- Job: bring 180° of rotation through the wall of a vacuum gate valve, from a worm wheel in air to a crank in vacuum (1e-8 mbar, body baked at 150 °C).
- Positions run from the crank's inner face, toward the drive:
  - crank, 12 mm square hole: 0 to 7.9 mm
  - two greased FKM rings, 2.5 mm cord in 23.95 mm grooves: at 14.4 and 22.9 mm
  - ball bearing 20 x 42 x 12: 31.9 to 43.9 mm
  - worm wheel, 20 mm bore, 6 mm key: 57.9 to 79.9 mm
  - ball bearing 17 x 30 x 7: 83.9 to 90.9 mm
  - indicator disc, held by an M5 screw in the shaft's end.
- A 30 mm hole surrounds it between the first bearing and the wheel.
- The shaft goes in from the drive side, through the fitted rings into the crank. The first bearing goes on from the crank's end.
- Loads: 9 N m, with 441 N sideways 4.5 mm before the crank; if the carriage jams at mid-stroke, at most 72 N m with 842 N.
- 300 a year.

Everything on the vacuum side must pass through two O-rings without cutting them. The 11.97 mm square measures 16.9 mm over its corners, less than the fitted rings' 23.95 - 2 x 2.5 = 18.95 mm. Behind it a cone grows from 17.5 to 19.97 mm in 4 mm and opens them gently.

The seal track is 19.97 mm, polished to Ra 0.4, and squeezes the 2.5 mm cord by 20%. The bearing seat beyond it is 20.005 mm, so the bearing slides over the track without scraping it and grips only at its seat.

A 25 mm collar fills the space between first bearing and wheel, and locates both. The key sits 3.5 mm deep. A step to 17 mm gives the end bearing its shoulder, and the end is tapped M5.

The crank overhangs the first bearing: 842 N x 42.4 mm / 782 mm³ = 46 MPa at most. Torsion in the square is about 200 MPa at 72 N m. 17-4PH bar, bought aged, carries this easily and is turned to size with no later hardening to bend it.

The model, in OpenSCAD:

```openscad
// Crank shaft. z runs toward the drive from the middle of the valve's body;
// the crank's inner face is at z = 10.12 (CRANK_Z).

$fn = 96;
eps = 0.01;

GAP = 38.1;
INNER = GAP / 2;
FIRM = 0.005;
GATE_T = 12.7;
GATE_Z = -INNER + 0.05;
LINK_L = 14;
LINK_SHUT = 5;
LINK_FOLDED = 36;
LIFT = LINK_L * (cos(LINK_SHUT) - cos(LINK_FOLDED));
CRANK_T = 7.94;
SQUARE = 12;
CARRIAGE_T = 12.7;
CARRIAGE_Z = GATE_Z + GATE_T + LIFT;
SHIM = [9, 15, 1];
CRANK_Z = CARRIAGE_Z + CARRIAGE_T + SHIM[2] + 0.1;
SHAFT_D = 20;
MAIN_BEARING = [20, 42, 12];  // 6004
END_BEARING = [17, 30, 7];  // 6903
MAIN_Z = 42;
END_Z = 94;
PILOT_TOP = MAIN_Z + MAIN_BEARING[2];
BOX_Z = 64;
BOX_T = 40;
WORM_Z = BOX_Z + BOX_T / 2;
GEAR_W = 12;
HUB_L = 10;
KEY = 6;
KEY_L = 18;
KEY_SUNK = 3.5;
GEAR_Z = WORM_Z - GEAR_W / 2 - HUB_L;
CORE = [[3, 2.5], [4, 3.3], [5, 4.2], [6, 5], [8, 6.8], [10, 8.5]];

// The half section of a turned piece.
module section(outside) {
    polygon(concat(
        [for (p = outside) [p[0] / 2, p[1]]],
        [[0, outside[len(outside) - 1][1]], [0, outside[0][1]]]
    ));
}

module bore(d, depth) {
    translate([0, 0, -depth])
        cylinder(d = d, h = depth + eps);
}

module tapped(d, thread, drilled) {
    bore(d, thread);
    bore(lookup(d, CORE), drilled);
}

SHAFT_END = END_Z + END_BEARING[2] + 2;
SQUARE_AF = SQUARE - 0.03;
KEY_Z = GEAR_Z + (HUB_L + GEAR_W) / 2;
SLIP_D = SHAFT_D - 0.03;  // the main bearing slides over the seal track
NOSE_CONE = [17.5, 4];  // the cone behind the square opens the O-rings
SHAFT_OUTSIDE = [
    [NOSE_CONE[0] - 2, CRANK_Z],
    [NOSE_CONE[0], CRANK_Z + 1],
    [NOSE_CONE[0], CRANK_Z + CRANK_T],
    [SLIP_D, CRANK_Z + CRANK_T + NOSE_CONE[1]],
    [SLIP_D, MAIN_Z - 1],
    [SHAFT_D + FIRM, MAIN_Z],
    [SHAFT_D + FIRM, PILOT_TOP],
    [25, PILOT_TOP],
    [25, GEAR_Z],
    [SLIP_D, GEAR_Z],
    [SLIP_D, END_Z - 0.5],
    [SHAFT_D - 1, END_Z],
    [END_BEARING[0], END_Z],
    [END_BEARING[0], SHAFT_END - 0.5],
    [END_BEARING[0] - 1, SHAFT_END]
];

difference() {
    rotate_extrude()
        section(SHAFT_OUTSIDE);

    // crank square
    translate([0, 0, CRANK_Z - eps])
        linear_extrude(CRANK_T + eps)
            difference() {
                circle(SHAFT_D);
                square(SQUARE_AF, center = true);
            }

    // keyway
    translate([SHAFT_D / 2 - KEY_SUNK, 0, KEY_Z])
        rotate([90, 0, 90])
            linear_extrude(KEY)
                hull()
                    for (side = [-1, 1])
                        translate([0, side * (KEY_L - KEY) / 2])
                            circle(d = KEY);

    translate([0, 0, SHAFT_END])
        tapped(5, 9, 11);
}
```
